Payload and batteries of a drone are carried on round rails, and this bracket fixes a rail to the hub plate. The rail's axis is the datum.

- Rail: 12 mm thin-walled tube, parallel to the plate. It is slid in endways and must then be held fast, but stay removable.
- Plate: its face is 37 mm from the rail's axis. Two M4 x 10 screws come through its 2.5 mm thickness, 10 mm to each side of the rail.
- The same piece is used above and below the hub.
- Load: 90 N away from the plate, at full thrust with the heaviest payload.
- Neighbouring clamps sit on the same rail, 25 mm away centre to centre, and are 12 mm wide.
- 800 a year, outdoors.

With clamps 25 mm away, the hanger must be short along the rail, so it is a 12 mm thick profile milled from flat 6061 bar. That leaves 13 mm between it and the next clamp.

The foot is 32 mm wide to take both M4 threads. It tapers to a 20 mm jaw through 10 mm radii. A 9 mm hole lightens the middle; the 90 N pull hardly stresses this section.

The rail runs in a 12.05 mm bore, an easy sliding fit. A 3 mm slit opens the bore on the side away from the plate, and an M3 screw 9.5 mm beyond the rail's axis closes it. The rail is held by grip alone, so it needs no holes and can be drawn out when the screw is slackened. The screw's head is sunk in the jaw. The profile is symmetrical, apart from the screw, and serves above or below the hub.

The model, in build123d:

```python
"""Rail hanger."""

import math
from build123d import *

PITCH = {2: 0.4, 2.5: 0.45, 3: 0.5, 4: 0.7, 5: 0.8, 6: 1.0}  # ISO 261 coarse
CLEAR = {2: 2.4, 2.5: 2.9, 3: 3.4, 4: 4.5, 5: 5.5, 6: 6.6}  # ISO 273 medium
LEAD_IN = 0.5
SCREW_DEPTH = 9  # thread for the plate screws
RAIL_D = 12
RAIL_OFF = 37
HANGER_W = 32
HANGER_SCREW = 10
SADDLE_OFF = 20
JAW_T, JAW_W, JAW_TOP, JAW_SCREW, JAW_SLIT, JAW_SEAT, RAIL_PLAY = 12, 20, 14, 9.5, 3, 6.5, 0.05
DOWN = (Align.CENTER, Align.CENTER, Align.MAX)
FLIP = Rot(180, 0, 0)
TO_X = Rot(0, 90, 0)
TO_MINUS_Y = Rot(90, 0, 0)


def outline(points, plane=Plane.XZ, radius=0):
    """A closed polygon, as the sketch of an extrusion or of a turned piece (radius, z)."""
    with BuildSketch(plane) as sketch:
        with BuildLine():
            Polyline(*points, close=True)
        make_face()
        if radius:
            fillet(sketch.vertices(), radius)
    return sketch.sketch


def tapped(size, depth):
    """A blind tapped hole, drilled two and a half pitches deeper than its thread."""
    Cylinder(size / 2, depth, align=DOWN, mode=Mode.SUBTRACT)
    Cylinder((size - PITCH[size]) / 2, depth + 2.5 * PITCH[size], align=DOWN, mode=Mode.SUBTRACT)


def drilled(d, depth):
    Cylinder(d / 2, depth, align=DOWN, mode=Mode.SUBTRACT)


def lead_in(d, size=LEAD_IN, angle=45):
    Cone(d / 2, d / 2 + size, size / math.tan(math.radians(angle)), align=DOWN, mode=Mode.SUBTRACT)


HANGER_EYE = (9, -19)  # lightening hole: diameter, place


def jaw(shape):
    """A slit block round the rail, which runs along z; the foot is at -y."""
    with BuildPart() as part:
        with BuildSketch() as sketch:
            add(outline(shape, Plane.XY))
            fillet(sketch.vertices().group_by(Axis.Y)[-1], 1.5)
            if inside := sketch.vertices().filter_by(lambda v: abs(v.X) < JAW_W / 2 + 0.01 and -SADDLE_OFF + 1 < v.Y < 0):
                fillet(inside, 10)
            Rectangle(JAW_SLIT, JAW_TOP, align=(Align.CENTER, Align.MIN), mode=Mode.SUBTRACT)
        extrude(amount=JAW_T / 2, both=True)
        with Locations(Pos(0, 0, JAW_T / 2), FLIP * Pos(0, 0, JAW_T / 2)):
            drilled(RAIL_D + RAIL_PLAY, JAW_T)
            lead_in(RAIL_D + RAIL_PLAY, 0.3)
        with Locations(Pos(JAW_W / 2, JAW_SCREW, 0) * TO_X):
            drilled(6, JAW_W / 2 - JAW_SEAT)
            drilled(CLEAR[3], JAW_W / 2)
            drilled(3, JAW_W)
    return part.part


right = [(HANGER_W / 2, -RAIL_OFF), (HANGER_W / 2, 10 - RAIL_OFF), (JAW_W / 2, -8), (JAW_W / 2, JAW_TOP)]
with BuildPart() as hanger:
    add(jaw(right + [(-x, y) for x, y in right[::-1]]))
    with Locations((0, HANGER_EYE[1])):
        Hole(HANGER_EYE[0] / 2)
    with Locations(*[Pos(x, -RAIL_OFF, 0) * TO_MINUS_Y for x in (-HANGER_SCREW, HANGER_SCREW)]):
        tapped(4, SCREW_DEPTH)

result = hanger.part
```
